A moving arm closes 50 A onto this stationary conductor, and on opening an arc must leave it quickly for a stack of splitter plates.

Take the centre of the contact tip's seat as origin: x away from the coil, y away from the arm.
- The tip is silver alloy, 4 x 4 mm, brazed on a flat seat facing the arm. The arm presses it with about 8 N; the shell can back it with a rib.
- The coil's lead, 2.8 mm round, runs along x at y = 10.7 and ends at x = -4.8, 5.7 mm to one side of the mid-plane. It is brazed.
- The splitter plates start at y = 8.25 and extend from x = -3.5 to 17.3. In front they have a V-shaped mouth 8.8 mm wide.
- The opposite arc electrode stands beyond the far end of the stack.
- The current should itself push the arc toward +x and into the plates.
- Quantity: 1,500,000 a year.

The shape follows the path of the current. I stamp and bend one strip of copper, 1.5 x 7 mm, which carries 50 / 10.5 = 4.8 A/mm².

From the coil the strip runs down toward the arm, then turns along +x under the tip. Current goes out through this leg and back through the arm, so the two form a loop whose field pushes the arc toward +x. About five millimetres past the tip's centre the strip folds back on itself and rises as a horn, ending just before the plates. The arc's root can run round the fold and up the horn without crossing a joint. At 7 mm wide, the horn faces the plates' 8.8 mm mouth.

The seat is simply the flat outer face of the middle leg, where the tip brazes on. For the coil lead, a lobe on one edge has an open notch 2.8 mm wide that holds the wire during brazing. The copper stays bare, since nothing is clamped on it.

The part in FreeCAD (millimetres):

```python
"""Fixed contact. The loop drives the arc up the horn and into the chute.

The brief's origin, the centre of the tip's seat, lies here at (-21.3, -4.25, 0); x and y point the same ways.
"""

import math

import FreeCAD as App
import Part
from FreeCAD import Vector

STRIP_W = 7
COPPER_T = 1.5
BUS_X = -26.85
CONTACT_Y = -3.5
FIXED_CONTACT = [(BUS_X, 11), (BUS_X, CONTACT_Y), (-12.3, CONTACT_Y), (-21.3, 3.2)]
SADDLE_L, SADDLE_Z = 7, 6.1
COIL_Y = 6.45
COIL_R = 5.7
COIL_WIRE = 2.8


def outline(corners):
    """A face from its corners; a third number rounds one."""
    points = [Vector(corner[0], corner[1], 0) for corner in corners]
    starts, ends, arcs = [], [], []
    for i, corner in enumerate(corners):
        point = points[i]
        start = end = point
        arc = None
        if len(corner) == 3:
            radius = corner[2]
            back = (points[i - 1] - point).normalize()
            ahead = (points[(i + 1) % len(points)] - point).normalize()
            half = back.getAngle(ahead) / 2
            start = point + back * (radius / math.tan(half))
            end = point + ahead * (radius / math.tan(half))
            middle = point + (back + ahead).normalize() * (radius / math.sin(half) - radius)
            arc = Part.Arc(start, middle, end).toShape()
        starts.append(start)
        ends.append(end)
        arcs.append(arc)
    edges = []
    for i, arc in enumerate(arcs):
        if arc:
            edges.append(arc)
        edges.append(Part.LineSegment(ends[i], starts[(i + 1) % len(starts)]).toShape())
    return Part.Face(Part.Wire(edges))


def strip_outline(path, thickness, radius):
    """A bent strip seen on edge, from its centre line and inside radius."""
    points = [Vector(x, y, 0) for x, y in path]
    runs = [(b - a).normalize() for a, b in zip(points, points[1:])]
    normals = [Vector(-run.y, run.x, 0) for run in runs]

    def edge(offset):
        first = points[0] + normals[0] * offset
        last = points[-1] + normals[-1] * offset
        corners = [(first.x, first.y)]
        for i in range(1, len(points) - 1):
            n1, n2 = normals[i - 1], normals[i]
            corner = points[i] + (n1 + n2) * (offset / (1 + n1.dot(n2)))
            turn = math.copysign(1, runs[i - 1].cross(runs[i]).z)
            corners.append((corner.x, corner.y, radius + thickness / 2 - turn * offset))
        return corners + [(last.x, last.y)]

    return outline(edge(-thickness / 2) + edge(thickness / 2)[::-1])


def strip(path, thickness, width=STRIP_W, radius=None):
    face = strip_outline(path, thickness, radius or thickness)
    return face.translated(Vector(0, 0, -width / 2)).extrude(Vector(0, 0, width))


def saddle(y, side, thickness):
    """A lobe on a strip's edge, in which a lead of the coil is brazed."""
    x = BUS_X - thickness / 2
    lobe = Part.makeBox(thickness, SADDLE_L, SADDLE_Z,
                        Vector(x, y - SADDLE_L / 2, min(0, side * SADDLE_Z)))
    r = COIL_WIRE / 2
    near, far = side * COIL_R, side * (COIL_R + 2)
    arc = Part.Arc(Vector(x, y + r, near), Vector(x, y, near - side * r),
                   Vector(x, y - r, near)).toShape()
    sides = Part.makePolygon([Vector(x, y - r, near), Vector(x, y - r, far),
                              Vector(x, y + r, far), Vector(x, y + r, near)])
    slot = Part.Face(Part.Wire([arc] + sides.Edges)).extrude(Vector(thickness, 0, 0))
    return lobe.cut(slot)


contact = strip(FIXED_CONTACT, COPPER_T)
contact = contact.fuse(saddle(COIL_Y, -1, COPPER_T)).removeSplitter()

result = contact
Part.show(result)
```
